The power transistors on a robot joint's drive board lose 2.6 W, which has to reach the housing. This part is the path.

Axes: x outward from the joint axis, y across, z from the board's face towards the housing's ledge.

- Hot area of the board: x = 18 to 38, y = −12.5 to 9.5 mm.
- A soft insulating pad, 1.5 mm thick, covers it and should be squeezed to 1.2 mm.
- Ledge: face at z = 4.2, from x = 46 outward, 17 mm wide about y = 0, with M3 threads at (49.5, ±5).
- The housing's bore has a radius of 55 mm.
- A brass pillar, 6 mm across, stands at (36.3, 16.9).
- The board's round edge has a radius of 46 mm about the joint axis.
- The output's encoder ring turns about the joint axis on the ledge's side of the plate. Its disc, 32.5 mm in radius, comes down to z = 4.8, and its hub, 17.3 mm in radius, to z = 3.8.
- Temperature drop along the part: 10 K at most.
- 6,000 a year.

Between board and ledge there are 4.2 mm, and the squeezed pad takes 1.2, so a flat 3 mm plate bridges the rest without a bend. I laser cut it from 5052-H32 and tumble off the burrs.

It is 22 mm wide, like the hot area, and runs from x = 18 to 53.5. Heat travels about 22 mm from the middle of the pad to the middle of the ledge. At 138 W/mK and 66 mm² that is 2.4 K/W, or 6 K at 2.6 W.

The outer corners need care. Left square, one would reach 54.9 mm from the axis and all but touch the 55 mm bore. A 3.5 mm radius brings that to 54.3 mm. Two 3.4 mm holes take M3 screws into the ledge, and the pillar stays more than 4 mm away. The screws' heads are too high for the gap under the board, but they stand outside its edge, with 1 mm to spare. The encoder ring's disc turns 0.6 mm from the plate's face, and its hub 0.7 mm from the plate's inner end, so the plate can grow neither thicker nor longer there.

The part in build123d (millimetres):

```python
"""Large heat plate. It leads the heat from the vias under the bridge to the housing's ledge.

z is counted along the joint here: the board's face lies at z = -46.6, and the plate runs from -45.4 to -42.4.
"""

import math
from collections import namedtuple
from types import SimpleNamespace
from build123d import *

SHOULDER_HEIGHT = 152
UPPER_ARM = 425
FOREARM = 395
POSE = {"base": 0, "shoulder": -71, "elbow": 88, "wrist 1": -126, "wrist 2": 108, "wrist 3": -6}
RING_PLAY = 0.02
PITCH = {2: 0.4, 2.5: 0.45, 3: 0.5, 4: 0.7, 5: 0.8, 6: 1, 8: 1.25, 12: 1, 20: 1.5}  # M12 and M20 are fine threads
CLEAR = {2: 2.2, 2.5: 2.8, 3: 3.4, 4: 4.5, 5: 5.5, 6: 6.6, 8: 9}
GROOVE_PLAY = 0.1
WALL = 3
SEAM_GAP = 0.8
BOARD = 1.6
RING_THICK = 4
RING_GAP = 1.4
RING_RECESS = 0.8
RING_HUB = 2
TUBE_COLLAR = 1
GROMMET_SKIRT = 1.5
MOUNT_RIM = 2
MOUNT_HUB = 5
HEAT_X = (18, 53.5)
HEAT_Y = (-12.5, 9.5)
HEAT_THICK = 3
HEAT_CORNER = 3.5
HEAT_SCREWS = [(49.5, -5), (49.5, 5)]
HEAT_GAP = 1.2
LARGE = SimpleNamespace(
    name="Large", r=58, rear=-61, seam=72, port=66, rim=9, cap_screw_r=53.7, waist=4.5, blend=15,
    count=12, screw=4, bolt_r=51, fixing_phase=26, keepers=(1, 4, 7, 10), dowel=4, dowel_at=90,  # screw rings
    pilot=88, spigot=3, port_flange=15, port_tap=9, flange=7, flange_r=54.5, web=(18.5, 25), chamber_r=55.25,
    gear=25, gear_back=32, gear_front=66.5, gear_r=55, brim=4, race_front=53.5, collar_r=47, plate_step=2,
    ring_d=85, ring_length=12.5, ring_bolt_r=38.5, ring_count=16, flex_d=63, seal=4, seal_bore=28, seal_d=38, inner_seal=(35, 45),
    carrier_d=90, carrier_front=29, back=-17, floor=-7, relief=4.5, lead_r=37, lead_hole=7,
    stator_d=85, shrink=0.09, stator_bore=52, stack=(-1, 21), end_turn=5,
    bearing=(30, 42, 7), front_bearing=30, snap=(1.5, 2.3), grooves=(29, 43.2), lip_d=35.5, plate_hub=48, spring=3, spring_strip=0.6, preload=180,
    shaft_bore=21.6, hub_d=28, brake_press=0.04, flat=1, cam_d=26, cam_flat=0.7, cam_groove=25, spline_d=34, tube_d=20, tube_bore=18, tube_bearing=(20, 27, 4),
    brake_d=68, brake_length=14, brake_screw=3, brake_r=30, encoder_seat=25, encoder_flat=0.5, encoder_d=65, track_r=28.8, pole_pairs=64,
    pillar_r=40, pillar=18, pillar_screw=3, tier=8, tier_stud=8, post=14, mount_hub=15.5, chord=22, reader_r=44, board_r=46, posts=(180, 0),
    headers=[(-14, -10, 180, 2, 3)], notches=(), brake_lead_at=250, encoder_lead_at=290,
    lengths=dict(port=14, ring=12, housing=25, keeper=20, brake=16, board=6, dowel=10), rated=140, peak=150,
    leads=dict(motor=78, thermistor=80, brake=53, encoder=36, tie=32, signal_tie=35, bus=245, post=32, signal_post=55), gauge="AWG16 PTFE", amps=12)
SMALL = SimpleNamespace(
    name="Small", r=40, rear=-48, seam=55, port=47, rim=7.5, cap_screw_r=36.3, waist=3, blend=11,
    count=8, screw=3, bolt_r=32, fixing_phase=18, keepers=(2, 6), dowel=3, dowel_at=100,  # screw rings
    pilot=54, spigot=2.5, port_flange=12, port_tap=6.5, flange=5, flange_r=36.5, web=(17.5, 22), chamber_r=37,
    gear=14, gear_back=27.5, gear_front=51, gear_r=35, brim=3, race_front=41.5, collar_r=29, plate_step=1.5,
    ring_d=50, ring_length=7, ring_bolt_r=22, ring_count=8, flex_d=35.6, seal=3, seal_bore=17, seal_d=25, inner_seal=(22, 28),
    carrier_d=56, carrier_front=25, back=-8, floor=0, relief=0, lead_r=22.2, lead_hole=3.5,
    stator_d=50, shrink=0.06, stator_bore=30, stack=(5, 19), end_turn=3.5,
    bearing=(17, 26, 5), front_bearing=25.5, snap=(1, 1.75), grooves=(16.4, 26.8), lip_d=22, plate_hub=31, spring=2, spring_strip=0.4, preload=70,
    shaft_bore=13.4, hub_d=16.5, brake_press=0.035, flat=0.4, cam_d=16, cam_flat=0.4, cam_groove=15.4, spline_d=21, tube_d=12, tube_bore=10, tube_bearing=(12, 18, 4),
    brake_d=40, brake_length=12, brake_screw=2, brake_r=17, encoder_seat=15.5, encoder_flat=0.3, encoder_d=34.5, track_r=13.5, pole_pairs=32,
    pillar_r=24.5, pillar=16, pillar_screw=2.5, tier=7, tier_stud=8, post=12, mount_hub=10.1, chord=10.5, reader_r=27.8, board_r=31, posts=(180,),
    headers=[(8, -21, 45, 2, 3), (-10.5, 20, 225, 1, 2)], notches=(5,), brake_lead_at=332, encoder_lead_at=295,
    lengths=dict(port=10, ring=8, housing=20, keeper=16, brake=14, board=6, dowel=8), rated=14, peak=28,
    leads=dict(motor=70, brake=53, encoder=36, tie=36, bus=165, post=22, signal_post=58), gauge="AWG22 PTFE", amps=3)
for j in (LARGE, SMALL):
    j.front, j.bore_r = j.seam - SEAM_GAP, j.r - WALL
    j.mate = Plane((j.port, 0, 0), x_dir=(0, 0, 1), z_dir=(-1, 0, 0)).location  # where an output flange lies on the port
    j.plate_d, j.plate_back, j.plate_front = j.stator_d + 3, j.carrier_front - j.plate_step, j.gear_back + j.plate_step
    j.rear_bearing, j.lip, j.rotor_seat = j.floor - j.bearing[2], j.front_bearing + j.bearing[2], j.bearing[0] + 2
    j.shaft_seal, j.tube_seat, j.groove_width = j.lip + j.snap[0] + 3, j.tube_d + 1, j.snap[0] + GROOVE_PLAY
    j.brake_back, j.hub_back, j.reader = j.back - j.brake_length, j.back - 5, j.back - j.pillar - MOUNT_RIM
    j.shaft_back, j.ring_stop = j.reader + RING_GAP + RING_RECESS, j.reader + RING_GAP + RING_THICK
    j.cam_back, j.shaft_front = j.gear_front - j.ring_length - 3, j.gear_front + j.seal - 1.5
    j.cam_front, j.mount_rim, j.board_hole = j.shaft_front - 2.5 * j.snap[0], j.pillar_r - 4, j.tube_d + 2.5
    j.drive, j.tail_bearing, j.nut_seat = j.reader - BOARD - j.tier, j.reader - (BOARD + MOUNT_HUB) / 2, j.reader - BOARD - RING_GAP - RING_RECESS - RING_HUB
    j.nose = j.seam + j.spigot
    j.tube_back, j.tube_front = j.drive - BOARD, j.nose + TUBE_COLLAR + GROMMET_SKIRT
    j.ring_seat, j.brake_seat = j.nose - j.screw - 0.2, j.brake_back + j.brake_screw + 0.2
HEAT_BACK = LARGE.drive + HEAT_GAP
PLATE_THICK = 15
FOOT_HEIGHT = SHOULDER_HEIGHT - LARGE.seam
SOCKET_AT = 45
FOOT_CLOCK, ELBOW_CLOCK = 11, 13  # how far their screw rings are turned
FOOT_MATE = Pos(0, 0, FOOT_HEIGHT) * Rot(0, 0, -90 - FOOT_CLOCK - SOCKET_AT) * Rot(180, 0, 0)
UPPER_LENGTH = UPPER_ARM - 2 * LARGE.port
ELBOW_REACH = 85
FORE_LENGTH = FOREARM - ELBOW_REACH - SMALL.port
ELBOW_MATE = Rot(0, 0, ELBOW_CLOCK)
ELBOW_END = Plane((ELBOW_REACH, 0, LARGE.port), x_dir=(0, 0, -1), z_dir=(1, 0, 0)).location
TOOL_MATE = Pos(0, 0, SMALL.seam) * Rot(0, 0, 24)
Bore = namedtuple("Bore", "place d depth tap ream sink", defaults=(0, 0, 0))  # along the +z of its place; tap, ream: how deep; sink: how wide
DOWN = Rot(180, 0, 0)


def polar(r, angle, z=0):
    return Pos(r * math.cos(math.radians(angle)), r * math.sin(math.radians(angle)), z)


def inward(r, angle, z):
    """A place on a round wall, with z pointing at the axis."""
    return Rot(0, 0, angle) * Pos(r, 0, z) * Rot(0, -90, 0)


def plain(places, d, depth, sink=0):
    return [Bore(p, d, depth, sink=sink) for p in places]


def core_size(hole):
    """The drill that goes ahead of a tap or a reamer."""
    return round(hole.d - (PITCH[hole.d] if hole.tap else 0.2 if hole.ream else 0), 2)


def drill(holes):
    """Cuts the holes into the part being built."""
    for size in dict.fromkeys(h[1:] for h in holes):
        hole = Bore(None, *size)
        wide, core = hole.tap or hole.ream, core_size(hole) / 2
        mouth = [(hole.sink / 2, 0), (hole.d / 2, (hole.sink - hole.d) / 2)] if hole.sink else [(hole.d / 2, 0)]
        step = [(hole.d / 2, wide), (core, wide)] if wide else []
        cutter = revolve(half_section([(0, 0), *mouth, *step, (core, hole.depth), (0, hole.depth)]), Axis.Z, mode=Mode.PRIVATE)
        with Locations(*[h.place for h in holes if h[1:] == size]):
            add(cutter, mode=Mode.SUBTRACT)


def chamfered(points):
    """(r, z) corners of a profile; a third number chamfers that corner."""
    out = []
    for k, (r, z, *size) in enumerate(points):
        for other in (points[k - 1], points[(k + 1) % len(points)]) if size else (None,):
            part = size[0] / math.dist((r, z), other[:2]) if size else 0
            out.append((r + (other[0] - r) * part, z + (other[1] - z) * part) if size else (r, z))
    return list(dict.fromkeys(out))


def half_section(points, rounds=()):
    """The sketch to revolve about z; rounds: (r, z, radius) of corners to fillet."""
    with BuildSketch(Plane.XZ) as sketch:
        with BuildLine():
            Polyline(chamfered(points), close=True)
        make_face()
        for r, z, radius in rounds:
            fillet(sketch.vertices().sort_by_distance((r, z))[0], radius)
    return sketch.sketch


def heat_outline(end, z):
    with BuildSketch(Plane.XY.offset(z)) as sketch:
        with Locations((HEAT_X[0], HEAT_Y[0])):
            RectangleRounded(end - HEAT_X[0], HEAT_Y[1] - HEAT_Y[0], HEAT_CORNER, align=Align.MIN)
    return sketch.sketch


def ring_screw(j, below=0):
    """Where the set screw of the motor's encoder ring meets the flat, with z pointing outward."""
    return inward(j.encoder_seat / 2 - j.encoder_flat - below, 0, (RING_RECESS + RING_THICK) / 2) * DOWN


UPPER_ENDS = (DOWN, Pos(0, 0, UPPER_LENGTH))
FOOT = Pos(0, 0, PLATE_THICK) * Rot(0, 0, SOCKET_AT)
OUT1 = FOOT * FOOT_MATE * Pos(0, 0, -LARGE.seam)
CASE1 = OUT1 * Rot(0, 0, -FOOT_CLOCK - POSE["base"])
OUT2 = CASE1 * LARGE.mate * Pos(0, 0, -LARGE.seam)
CASE2 = OUT2 * Rot(0, 0, POSE["shoulder"] - 90)
UPPER = CASE2 * LARGE.mate * DOWN
CASE3 = UPPER * UPPER_ENDS[1] * LARGE.mate.inverse()
OUT3 = CASE3 * Rot(0, 0, POSE["elbow"] - 180 + ELBOW_CLOCK)
ELBOW = OUT3 * Pos(0, 0, LARGE.seam) * ELBOW_MATE.inverse()
FORE = ELBOW * ELBOW_END
CASE4 = FORE * Pos(0, 0, FORE_LENGTH) * SMALL.mate.inverse()
OUT4 = CASE4 * Rot(0, 0, 90 - POSE["wrist 1"])
CASE5 = OUT4 * Pos(0, 0, SMALL.seam) * SMALL.mate.inverse()
OUT5 = CASE5 * Rot(0, 0, POSE["wrist 2"] - 180)
CASE6 = OUT5 * Pos(0, 0, SMALL.seam) * SMALL.mate.inverse()
TOOL = CASE6 * Rot(0, 0, POSE["wrist 3"])
OUT6 = TOOL * TOOL_MATE * Pos(0, 0, -SMALL.seam)
LARGE.cases, LARGE.outputs = (CASE1, CASE2, CASE3), (OUT1, OUT2, OUT3)
SMALL.cases, SMALL.outputs = (CASE4, CASE5, CASE6), (OUT4, OUT5, OUT6)
for j in (LARGE, SMALL):
    j.cap, j.bearings = Pos(0, 0, j.rear) * DOWN, [Pos(0, 0, j.front_bearing), Pos(0, 0, j.rear_bearing)]
    j.ports = [out * Pos(0, 0, j.seam) for out in j.outputs]
    j.rings = [Pos(0, 0, j.reader + RING_GAP), Pos(0, 0, j.reader - BOARD - RING_GAP) * DOWN]  # the motor's and the output's, with the board between them
    j.ring_screw = j.rings[0] * ring_screw(j, RING_PLAY) * Pos(0, 0, 4)
    j.tie_posts = [polar(j.pillar_r, angle, j.drive - BOARD) for angle in j.posts]  # they hold the drive board in place of screws
    j.board_screws = [polar(j.pillar_r, angle, j.drive - BOARD) * DOWN for angle in range(0, 360, 90) if angle not in j.posts]
LARGE.ports += [UPPER * end for end in UPPER_ENDS]
SMALL.ports += [FORE * Pos(0, 0, FORE_LENGTH)]

with BuildPart() as part:
    extrude(heat_outline(HEAT_X[1], HEAT_BACK), HEAT_THICK)
    drill(plain([Pos(x, y, HEAT_BACK) for x, y in HEAT_SCREWS], CLEAR[3], HEAT_THICK))

result = part.part
```
